- Carries the encoder that reads a lift screw's turns, on top of the worm reducer that drives the screw.
- Reducer: flat top face, 284 mm across, with four M12 threads on a 215 mm circle, at 45 degrees to the encoder's screws.
- The screw's 12 mm tip rises on the centre line and ends 33 mm above that face. The thicker shaft ends 10 mm below it.
- Encoder: 58 mm body, standing on this part and gripping 25 to 30 mm of the tip. Two M4 screws, 76 mm apart across the centre, hold its springy coupling.
- Load: 0.4 kg and a trace of torque. It works under a hood, with some dust.
- Twelve a year.

The tip's height settles the thickness. A 5 mm plate leaves 33 - 5 = 28 mm of tip inside the encoder, within its 25 to 30. It also gives the M4 screws more than five turns of thread, so no nuts are needed underneath.

The load is trivial, so plain S235 sheet is enough, laser-cut in one pass and then tapped. The disc is 259 mm across, 22 mm beyond the bolt circle, and stays on the reducer's flat face. Being a full disc, it also covers the reducer's open hollow shaft. The 20 mm centre hole clears the turning tip by 4 mm all round. Four 13.5 mm holes take the M12 bolts, and the encoder's coupling takes up what error is left.

The model, in FreeCAD:

```python
"""Encoder plate."""

import math

import FreeCAD as App
import Part
from FreeCAD import Vector

CLEAR = {4: 4.5, 6: 6.6, 8: 9, 10: 11, 12: 13.5, 16: 17.5, 20: 22, 24: 25}
STUB_D = 12
REDUCER_PCD = 215
ENCODER_PLATE_T = 5
ENCODER_SCREWS = [(-38, 0), (38, 0)]


def polar(r, degrees, centre=(0, 0)):
    return (centre[0] + r * math.cos(math.radians(degrees)), centre[1] + r * math.sin(math.radians(degrees)))


def bolt_circle(pcd, count, start=0, centre=(0, 0)):
    return [polar(pcd / 2, start + 360 * k / count, centre) for k in range(count)]


def holes(d, points):
    return [Part.makeCylinder(d / 2, ENCODER_PLATE_T + 2, Vector(x, y, -1)) for x, y in points]


REDUCER_BOLTS = bolt_circle(REDUCER_PCD, 4, 45)

disc = Part.makeCylinder(REDUCER_PCD / 2 + 22, ENCODER_PLATE_T)
disc = disc.cut(
    holes(STUB_D + 8, [(0, 0)])
    + holes(CLEAR[12], REDUCER_BOLTS)
    + holes(4, ENCODER_SCREWS)
)

result = disc
Part.show(result)
```
